Lower shell of a child's hand controller, at the end of a toy's leash. Origin: centre of the underside; x along, y toward the leash, z up; in mm.
- Upper shell meets it at z 9. Outline there: lobes of radius 14 at (±31, 12) and 15 at (±30.5, −13), and a waist from y −19 to 19.
- The upper shell has 5 mm bosses at (±32, −14) and (±17, 10), ending at z 10.3, cored for 2.3 mm tapping screws.
- Circuit board: underside at z 11.5, with 5.3 mm holes for the bosses at (±17, 10). Keys press on it at (±31, 11) and (0, 3), about 2 N each.
- Leash: 6.5 mm tube along y at z 9, ending at y 12.3, with a collar 9 across and 4.3 long at its end.
- A 1 mm cord in the leash brings a pull of 90 N and must be made fast in this shell, at about z 8. Three 0.5 mm wires come in beside it and run to the board's underside.
- It gets dropped from 850 mm.
- 100,000 a year.

The outline is given, so the work is inside. I mould the shell in ABS with 1.5 mm walls and 2° on its sides, and round the lower edge by 7 mm for the hand.

Four columns of 7.4 mm rise to z 11.5, and the two nearer the leash also carry the board. Each takes an upper boss in a socket 1.2 mm deep, and a screw from below in a sunk well. A thin rib props the board under each outer key, so that pressing doesn't bend it.

The prop under the middle key is a hollow post, and the cord is tied round it. With 90 N at z 8.1, 6.6 mm above the floor, its foot sees 90 × 6.6 / 35 = 17 MPa. A rib braces it toward the leash as well.

The collar lies between the waist's wall, which stops it from being pulled out, and a low cross wall behind it, which stops it from being pushed in. A notch in that wall lets wires and cord through.

The part in CadQuery (millimetres):

```python
"""Controller bottom."""

import math
import cadquery as cq

WALL, RIB = 1.5, 1.2
CLEAR = 2.5
WELL = 5
BOSS = 5
COLUMN = 7.4
SEAT = 3  # a screw's head sits this far below its column's top
SPIGOT = 1.2  # the boss enters the column opposite by this much


def toward(start, distance, angle):
    return start[0] + distance * math.cos(math.radians(angle)), start[1] + distance * math.sin(math.radians(angle))


def bearing(start, end):
    return math.degrees(math.atan2(end[1] - start[1], end[0] - start[0]))


LEASH_D = 6.5
LOBES = [(31, 12, 14), (30.5, -13, 15)]  # along, across, radius
WAIST, PAD_SEAM = 19, 9
PAD_ANCHOR_Y = 12.3
KEYS = [(-31, 11, 17), (31, 11, 17), (0, 3, 24)]  # along, across, width: two hearts and a half round
PAD_SCREWS = [(-32, -14), (32, -14), (-17, 10), (17, 10)]
KEY_BOARD_Z = 11.5


def peg(at, d, start, end, draft=0):
    """A round post or hole along z, d across at start and narrowing by the draft toward end."""
    length = abs(end - start)
    pnt, way = cq.Vector(*at, start), cq.Vector(0, 0, 1 if end > start else -1)
    if not draft:
        return cq.Solid.makeCylinder(d / 2, length, pnt, way)
    return cq.Solid.makeCone(d / 2, d / 2 - length * math.tan(math.radians(draft)), length, pnt, way)


def oblong(x0, y0, x1, y1, start, end, draft):
    """A block along z, full size at start and narrowing by the draft toward end."""
    width, depth = x1 - x0, y1 - y0
    less = 2 * abs(end - start) * math.tan(math.radians(draft))
    return (
        cq.Workplane("XY", origin=((x0 + x1) / 2, (y0 + y1) / 2, start))
        .rect(width, depth)
        .workplane(offset=end - start)
        .rect(width - less, depth - less)
        .loft(ruled=True)
    )


def bone(inset, z):
    """Four lobes, joined by the straight waist and by hollows of one radius."""
    (far, far_r), (near, near_r) = (((x, y), radius) for x, y, radius in LOBES)
    hollow = 9
    beside = lambda at, radius, y: (at[0] - math.sqrt((radius + hollow) ** 2 - (y - at[1]) ** 2), y)
    above, below = beside(far, far_r, WAIST + hollow), beside(near, near_r, -WAIST - hollow)
    notch = crossing(far, far_r + hollow, near, near_r + hollow)
    turns = [(above, hollow + inset), (far, far_r - inset), (notch, hollow + inset), (near, near_r - inset), (below, hollow + inset)]
    joints = [(above[0], WAIST - inset), *(toward(at, radius, bearing(at, after)) for (at, radius), (after, _) in zip(turns, turns[1:])),
              (below[0], inset - WAIST)]
    mirrored = [(-x, y) for x, y in reversed(joints)]
    plan = cq.Workplane("XY", origin=(0, 0, z)).moveTo(*mirrored[-1])
    for side in (joints, mirrored):
        plan = plan.lineTo(*side[0])
        for joint in side[1:]:
            plan = plan.tangentArcPoint(joint, relative=False)
    return plan.close().val()


def pad_half(inset):
    """The controller's bottom as a solid, from the seam."""
    narrowing = (PAD_SEAM - inset) * math.tan(math.radians(2))
    half = cq.Solid.makeLoft([bone(inset, PAD_SEAM), bone(inset + narrowing, inset)], True)
    return cq.Workplane(obj=half).faces("<Z").edges().fillet(7 - inset)


def crossing(a, reach_a, b, reach_b):
    """The point that lies reach_a from a and reach_b from b, on the left as one goes from a to b."""
    apart = math.dist(a, b)
    return toward(a, reach_a, bearing(a, b) + math.degrees(math.acos((reach_a ** 2 + apart ** 2 - reach_b ** 2) / (2 * reach_a * apart))))


back = PAD_ANCHOR_Y - 0.2
bottom = pad_half(0).cut(pad_half(WALL))
for at in PAD_SCREWS:
    bottom = (
        bottom.union(peg(at, COLUMN, KEY_BOARD_Z, WALL - 0.3, -0.5))
        .cut(peg(at, BOSS + 0.25, KEY_BOARD_Z, KEY_BOARD_Z - SPIGOT))
        .cut(peg(at, CLEAR, KEY_BOARD_Z, 0))
    )
for x, y, _ in KEYS[:2]:  # the board is propped under each key
    bottom = bottom.union(oblong(x - RIB / 2, y - 4, x + RIB / 2, y + 4, KEY_BOARD_Z, WALL - 0.3, -0.5))
post = KEYS[2][:2]  # the middle prop also takes the leash's cord, and is braced against the collar's stop
bottom = (
    bottom.union(peg(post, COLUMN, KEY_BOARD_Z, WALL - 0.3, -0.5))
    .union(oblong(-RIB / 2, post[1], RIB / 2, back - 0.5, PAD_SEAM - 2.5, WALL - 0.3, -0.5))
    .union(oblong(-6, back - RIB, 6, back, PAD_SEAM + 1, WALL - 0.3, -0.5))
)
for at in PAD_SCREWS:
    bottom = bottom.cut(peg(at, WELL, KEY_BOARD_Z - SEAT, -5, -0.5))
leash_hole = cq.Solid.makeCylinder((LEASH_D + 0.1) / 2, 10, cq.Vector(0, PAD_ANCHOR_Y + 1, PAD_SEAM), cq.Vector(0, 1, 0))
bottom = (
    bottom.cut(leash_hole)
    .cut(peg(post, COLUMN - 2 * RIB, KEY_BOARD_Z, WALL, 0.5))
    .cut(oblong(-2, back - 2, 2, back + 1, PAD_SEAM - 1.5, PAD_SEAM + 2, -3))
)

result = bottom
```
